A hand lever turns this shaft to slide a magnet pack 9.7 mm sideways, in less than half a turn. The travel is trimmed by a stop and may need 0.6 mm more.

Measure outwards from the inner face of the housing's rear wall. A 22.2 mm bore holds a bronze bushing, 15.0 bore, from 2.25 to 28.8. The shaft goes in from inside. A hub with a 15.0 bore sits outside from 29.05 to 45.05, and the lever, 10.03 mm in diameter, is pressed across hub and shaft at 37.05. Together they must keep the shaft from moving endways.

In the cavity, a bronze block with an 8.0 bore occupies -6.15 to -0.15 and slides up and down in the pack. It takes up to 1.2 kN, and the lever up to 9 Nm. An 11.8 x 1.8 O-ring has to keep coolant out within the bushing. 200 a year.

A pin off the shaft's centre turns the lever's swing into a slide. With 5.25 mm of throw the full travel is 10.5, so 9.7 takes 147° and leaves 0.8 for trimming.

The shaft is turned from 42CrMo4, with the pin cut in a second, offset setting. The pin is 7.95 mm across. The pack's 1.2 kN acts at the block's middle, 3.35 mm from the disc: 4 Nm, or 81 MPa.

The crank disc is 21 mm across and 2 thick. It enters the housing's bore but not the bushing, so it holds the shaft from inside while the hub holds it from outside. The journal is 14.93. An 11.9 mm groove, 2.4 wide and 18 mm out, squeezes the O-ring by 14%. The 10 mm cross hole is reamed for the lever's press fit.

The part in OpenSCAD (millimetres):

```openscad
// Operating shaft. Z runs outwards along its axis, and the inner face of the housing's rear wall is at z = 57 (CAVITY_REAR).

$fn = 96;

CAVITY_Y = -5;
CAVITY_W = 124;
CAVITY_REAR = CAVITY_Y + CAVITY_W / 2;
BOX_PLAY = 0.15;
THROW = 5.25;
BLOCK_T = 6;
BLOCK_BORE = 8;
BLOCK_Y = CAVITY_REAR - BOX_PLAY - BLOCK_T;
CRANK_Y = CAVITY_REAR + 0.2;
CRANK_D = 21;
CRANK_T = 2;
CRANK_PIN_D = BLOCK_BORE - 0.05;
SPOT_Y = 72.8;
BUSH_BORE = 15;
BUSH_FLANGE_T = 13;
JOURNAL_D = BUSH_BORE - 0.07;
SEAL_Y = 75;
SEAL_D = 11.9;
SEAL_W = 2.4;
HUB_PLAY = 0.25;  // the cross holes of hub and shaft are reamed apart, and must not draw the hub onto the bushing
HUB_Y = SPOT_Y + BUSH_FLANGE_T + HUB_PLAY;
HUB_L = 16;
HANDLE_Y = HUB_Y + HUB_L / 2;
CROSS_D = 10;
CHAMFER = 0.5;
eps = 0.01;

// Rod from z = 0 upwards, chamfered at its lower end
module chamfered_rod(d, l) {
    rotate_extrude()
        polygon([[0, 0], [d / 2 - CHAMFER, 0], [d / 2, CHAMFER], [d / 2, l], [0, l]]);
}

module shaft() {
    translate([THROW, 0, BLOCK_Y])
        chamfered_rod(CRANK_PIN_D, CRANK_Y - BLOCK_Y + eps);
    translate([0, 0, CRANK_Y])
        cylinder(d = CRANK_D, h = CRANK_T);
    translate([0, 0, HUB_Y + HUB_L])
        mirror([0, 0, 1])
            chamfered_rod(JOURNAL_D, HUB_Y + HUB_L - CRANK_Y - CRANK_T + eps);
}

module seal_groove() {
    translate([0, 0, SEAL_Y - SEAL_W / 2])
        linear_extrude(SEAL_W)
            difference() {
                circle(r = JOURNAL_D);
                circle(d = SEAL_D);
            }
}

module cross_hole() {
    translate([0, 0, HANDLE_Y])
        rotate([0, 90, 0])
            cylinder(d = CROSS_D, h = 2 * JOURNAL_D, center = true);
}

difference() {
    shaft();
    seal_groove();
    cross_hole();
}
```
